Behind the ducted propeller of a small boat's thruster, this piece keeps a 12 mm test finger off the blades and guides the water out, at about 4 m/s in silt and weed. From the duct's aft face as datum, the duct has a bore of 78 mm, a spigot 82 mm across that ends at the datum and is 2 mm long, and, level with its shoulder, two M3 threads facing aft, opposite each other at 47.5 mm from the axis; the propeller is 76 mm across, its 40 mm hub ends 3 mm ahead of the datum, and it must come out aft with the thruster on the boat. They need 300 a year.

The propeller can only come out aft if everything behind it comes off, so ring, vanes, cone and grille are one piece held by two screws. Printed in PA12 it needs no tool, and the hollow cone inside a ring is no extra work.

A 2.2 mm deep recess, 82.3 mm across, fits over the spigot and centres the guard. Two 4 mm ears take the M3 screws outside the flow. The ring carries the duct's bore on for 12 mm, opening slightly.

A cone, 40 mm across at the front, continues the hub's line for 30 mm, so the dead pocket behind it is smaller than behind a blunt hub. Some of it remains: where the cone is still 36 mm across it already slopes by 20 degrees, about as much as water follows, and it gets steeper from there. Its wall is about 2.8 mm. Four vanes, tapering from about 3 to 1.6 mm, tie it to the ring. The passage between cone and ring is 19 mm wide and would admit a finger, so a thin ring at 29.5 mm radius halves it to under 9 mm at the narrowest.

CAD program (build123d, mm):

```python
"""Tail guard. The nozzle's end, with tail cone, vanes and grille: two screws free it, and the propeller then pulls off aft with the thruster on the boat.
z runs aft along the axis; the duct's aft face lies at z = 32"""

from build123d import *

HIGH = (Align.CENTER, Align.CENTER, Align.MAX)
clearance = {3: 3.4, 4: 4.5, 5: 5.5, 6: 6.6, 8: 8.5, 12: 12.5, 16: 16.5, 20: 20.5, 22: 22.5}
pod_r = 20
throat_r = 39
nozzle_r = 47
mouth_z = -14
vane_z = 32
nozzle_end = 44
grille_r, grille_t, tail_pilot, tail_screw_r, tail_ear = 29.5, 1.6, (41, 2), 47.5, 4  # the grille leaves gaps of 10 at most


def both_sides(side):
    """A closed outline from its half with positive x."""
    return [*side, *[(-x, y) for x, y in side[::-1]]]


def half_section(*points):
    """Half the section of a round piece, as (radius, z)."""
    with BuildSketch(Plane.XZ) as sketch:
        Polygon(*points, align=None)
    return sketch.sketch


def round_part(*profile):
    with BuildPart() as piece:
        revolve(half_section(*profile), Axis.Z)
    return piece.part


def drill(places, d, depth, over=0.0):
    """Holes that start over above each place and go depth below it."""
    with Locations(*[(p if isinstance(p, Location) else Pos(*p)) * Pos(0, 0, over) for p in places]):
        Cylinder(d / 2, depth + over, align=HIGH, mode=Mode.SUBTRACT)


def around(count, place, first=0):
    return [Rot(0, 0, first + k * 360 / count) * place for k in range(count)]


tail_spots = around(2, Pos(tail_screw_r, 0, vane_z - tail_pilot[1]))


def ring_side(outside):
    """The outer or inner line of the nozzle's foil section, from the mouth aft, as (radius, z)."""
    with BuildLine() as line:
        if outside:
            TangentArc((44.2, -2), (nozzle_r, mouth_z), tangent=(1.2, -28))
            Polyline((44.2, -2), (43, vane_z), (41.7, nozzle_end))
        else:
            TangentArc((throat_r + 0.4, -2), (nozzle_r - 2.6, mouth_z), tangent=(0.4, -28))
            Polyline((throat_r + 0.4, -2), (throat_r, vane_z), (throat_r + 0.9, nozzle_end))
    return line.wires()[0]


def ring_body(outside):
    """All that lies within that line."""
    ends = ring_side(outside).vertices().sort_by(Axis.Y)
    with BuildPart() as body:
        with BuildSketch(Plane.XZ):
            with BuildLine():
                add(ring_side(outside))
                Polyline(ends[0], (0, mouth_z), (0, nozzle_end), ends[-1])
            make_face()
        revolve(axis=Axis.Z)
    return body.part


def tail_cone(wall=0.0):
    r, long = pod_r - wall, 30 - 1.3 * wall
    with BuildPart() as cone:
        with BuildSketch(Plane.XZ):
            with BuildLine():
                Bezier((r, vane_z), (r - 0.5, vane_z + 0.5 * long), (0.45 * r, vane_z + 0.9 * long), (2, vane_z + long))
                Polyline((2, vane_z + long), (0, vane_z + long), (0, vane_z), (r, vane_z))
            make_face()
        revolve(axis=Axis.Z)
    return cone.part


def tail_ears(z, high):
    with BuildPart() as ears:
        with BuildSketch(Plane.XY.offset(z)):
            with PolarLocations(tail_screw_r - 4, 2):
                SlotCenterToCenter(8, 8.4)
        extrude(amount=high)
    return ears.part


def ring(bore, outside, z0, z1):
    return round_part((bore / 2, z0), (outside / 2, z0), (outside / 2, z1), (bore / 2, z1))


with BuildPart() as guard:
    add(ring_body(True))
    split(bisect_by=Plane.XY.offset(vane_z - tail_pilot[1]))
    add(tail_ears(vane_z - tail_pilot[1], tail_ear))
    add(ring_body(False), mode=Mode.SUBTRACT)
    drill([(0, 0, vane_z + 0.2)], 2 * tail_pilot[0] + 0.3, tail_pilot[1] + 1)
    add(tail_cone())
    for k in range(4):
        with BuildSketch(Plane.YZ.rotated((0, 0, 45 + 90 * k)).offset(pod_r - 2)):
            Polygon(*both_sides([(1.6, vane_z + 0.5), (0.8, vane_z + 9)]), align=None)
        extrude(amount=throat_r - pod_r + 3.5)
    add(ring(2 * grille_r - grille_t, 2 * grille_r + grille_t, vane_z + 2, vane_z + 8))
    add(tail_cone(2.8), mode=Mode.SUBTRACT)
    drill(tail_spots, clearance[3], tail_ear, over=tail_ear)

result = guard.part
```
